A waiter robot's fixed arm is a 25 mm steel tube that hangs down from the shoulder and turns forward at a 45 mm bend; it needs a smooth, white, arm-like cover in two halves that meet on the tube's middle plane, and this is the right half, used on both arms, 400 a year. Measured from the point where the tube's centre lines cross, the cover may start 208 mm up, under a shoulder plate, and ends 270 mm forward, where the hand's round spigot, 42.2 mm across, enters it by 12 mm; 85 mm up, a 62.8 mm disc on the tube keeps it centred. It carries no load but guests' knocks, and must stay within 45 mm of the centre line.

An open half with no load suits vacuum-formed ABS. One plug is a cheap tool for 400 a year, and the material trims, bonds and paints well.

The half is split on the arm's widest plane, so it lifts off its plug without undercuts. The seam edge stops 0.09 mm short of the middle plane, which leaves room for glue between the halves.

The wall is 2.5 mm. The outside starts at 25 mm radius at the shoulder, swells to 36 mm at the elbow, and narrows to 24 mm at the wrist, so it reads as an arm and stays well inside the 45 mm limit. Inside, that gives 31.5 mm radius at the disc, 0.1 mm clear of it, and 21.5 mm at the wrist, 0.4 mm round the spigot for adhesive.

The shell begins 207 mm up, 1 mm below the shoulder plate.

The model, in CadQuery:

```python
"""Right arm shell, at its height above the floor: the tube's centre lines cross at (0, 0, 964), and forward is -Y."""

import math
import cadquery as cq

ARM_WALL = 2.5
ELBOW_Z = 964
ARM_TOP = 1171
ELBOW_R = 45
WRIST_Y = -270
ARM_SEAM = 0.09  # half of the glue line between an arm's shells
ARM_RADII = [(0, 25), (55, 31), (105, 34), (135, 34), (195, 36), (250, 35), (330, 30), (410, 25), (440, 24), (470, 24)]  # way from the top, radius


def eased(rows, u):
    """The row at u (0 to 1), on curves that pass through the given rows and never overshoot them."""
    steps = [math.dist(a[:4], b[:4]) for a, b in zip(rows, rows[1:])]
    rates = [[(q - p) / h for p, q in zip(a, b)] for a, b, h in zip(rows, rows[1:], steps)]
    slopes = [rates[0], *([2 * p * q / (p + q) if p * q > 0 else 0 for p, q in zip(a, b)] for a, b in zip(rates, rates[1:])), rates[-1]]
    s, k = u * sum(steps), 0
    while k < len(steps) - 1 and s > steps[k]:
        s, k = s - steps[k], k + 1
    t, h = s / steps[k], steps[k]
    return [(1 + 2 * t) * (1 - t) ** 2 * a + t * (1 - t) ** 2 * h * p + t * t * (3 - 2 * t) * b + t * t * (t - 1) * h * q
            for a, b, p, q in zip(rows[k], rows[k + 1], slopes[k], slopes[k + 1])]


def arm_stations(step=16):
    """Place, heading and radius along an arm, from the shoulder to the wrist."""
    upper, bend = ARM_TOP - ELBOW_Z - ELBOW_R, ELBOW_R * math.pi / 2
    length = upper + bend - WRIST_Y - ELBOW_R
    count = round(length / step)
    for way in (length * k / count for k in range(count + 1)):
        turn = min(max(way - upper, 0), bend) / ELBOW_R
        heading = cq.Vector(0, -math.sin(turn), -math.cos(turn))
        place = cq.Vector(0, ELBOW_R * (math.cos(turn) - 1), ELBOW_Z + ELBOW_R * (1 - math.sin(turn)))
        yield place + heading * (min(way - upper, 0) + max(way - upper - bend, 0)), heading, eased(ARM_RADII, way / ARM_RADII[-1][0])[1]


def arm_body(inset=0.0, past=0.0):
    """Half of an arm, on the +x side of its seam; past carries it on beyond the seam, with draft."""
    wires = []
    for place, heading, radius in arm_stations():
        r = radius - inset
        section = (
            cq.Workplane(cq.Plane(origin=place, xDir=(1, 0, 0), normal=heading))
            .moveTo(0, -r)
            .threePointArc((r, 0), (0, r))
        )
        if past:
            section = section.lineTo(-past, r + past / 10).lineTo(-past, -r - past / 10)
        wires.append(section.close().val())
    return cq.Workplane(obj=cq.Solid.makeLoft(wires))


def make_left_arm_shell():
    beyond_seam = cq.Workplane("YZ", origin=(ARM_SEAM, 0, ELBOW_Z)).rect(1000, 1000).extrude(100)
    return arm_body().cut(arm_body(ARM_WALL, 1)).intersect(beyond_seam)


piece = make_left_arm_shell()

result = piece.mirror("YZ")
```
